- Steadies a row of three 1 litre solvent bottles at their caps. It must come off without tools, straight up, to free the caps.
- Datum: the front face of an upright back plate, midway between two open-topped slots in it, at the height where a screw rests in them.
- The slots are 62.5 mm to either side. They take M5 shoulder screws, whose heads hook behind the plate. The plate reaches 12.5 mm above the datum and continues far below it.
- Bottle axes: 55 mm in front of the plate, at -125, 0 and +125 mm.
- Caps: 54 mm across, from 13.5 mm below the datum to 12.5 mm above, with tubes leaving upward.
- Load: its own weight and a nudge from a hand. Solvent drips.
- Two rows per cabinet, 40 pieces a year.

The bar hangs on two screws at its rear edge and reaches forward round the caps, so it has to be stiff and bear solvent. I mill it from 6061 aluminium.

It is 384 x 110 x 25 mm and weighs about 2.0 kg. Its weight acts some 56 mm in front of the plate: 1.1 N m. The rear edge is 25 mm high, so its lower corner presses on the plate 12.5 mm below the screws. They take about 90 N between them, which is little for M5. Their threads are 11 mm deep in the edge.

Three slots go right through, 58 mm wide and 78 mm long from front to rear. Each leaves a cap 2 mm on either side and 12 mm fore and aft, so the bar lifts clear of the cap even if a bottle leans. There are 16 mm of metal in front of and behind each slot.

With slots closed all round, the bar would stay threaded on the caps' tubes until they are undone. So each slot has a gap 10 mm wide, milled through the 16 mm of metal behind it. The bar lifts straight up off the caps and comes away to the front, while the tubes, at most 6 mm thick, slip out through the gaps one by one.

The gaps leave only the 16 mm in front to carry the bar's ends. A pull of 100 N away from the plate at one end, 67 mm beyond the thinnest place, bends the metal there to about 6 MPa, which is little for 6061.

CAD program (CadQuery, mm):

```python
"""Neck bar. The origin lies under its middle, and y points to the back plate; the brief's datum is at (0, 55, 12.5)."""

import cadquery as cq

CARRIER_LENGTH = 384
CARRIER_BAR = (110, 25)
BOTTLE_PITCH = 125
PITCH = {5: 0.8}

BOTTLES = [(-BOTTLE_PITCH, 0), (0, 0), (BOTTLE_PITCH, 0)]
BACK_FIXINGS = (-BOTTLE_PITCH / 2, BOTTLE_PITCH / 2)

# Blind tapped holes; the core runs on for three pitches.
carrier_bar = (
    cq.Workplane("XY")
    .box(CARRIER_LENGTH, *CARRIER_BAR, centered=(True, True, False))
    .faces(">Y")
    .workplane(centerOption="CenterOfBoundBox")
    .pushPoints([(x, 0) for x in BACK_FIXINGS])
    .cboreHole(round(5 - PITCH[5], 1), 5, 11, depth=11 + 3 * PITCH[5])
)

# a bottle lifts, tilts and comes out to the front
slots = cq.Workplane("XY").pushPoints(BOTTLES).slot2D(78, 58, 90).extrude(CARRIER_BAR[1])

# a gap to the rear, which lets the cap's tubes out
gaps = (
    cq.Workplane("XY")
    .pushPoints([(x, y + CARRIER_BAR[0] / 2) for x, y in BOTTLES])
    .rect(10, CARRIER_BAR[0])
    .extrude(CARRIER_BAR[1])
)

result = carrier_bar.cut(slots).cut(gaps)
```
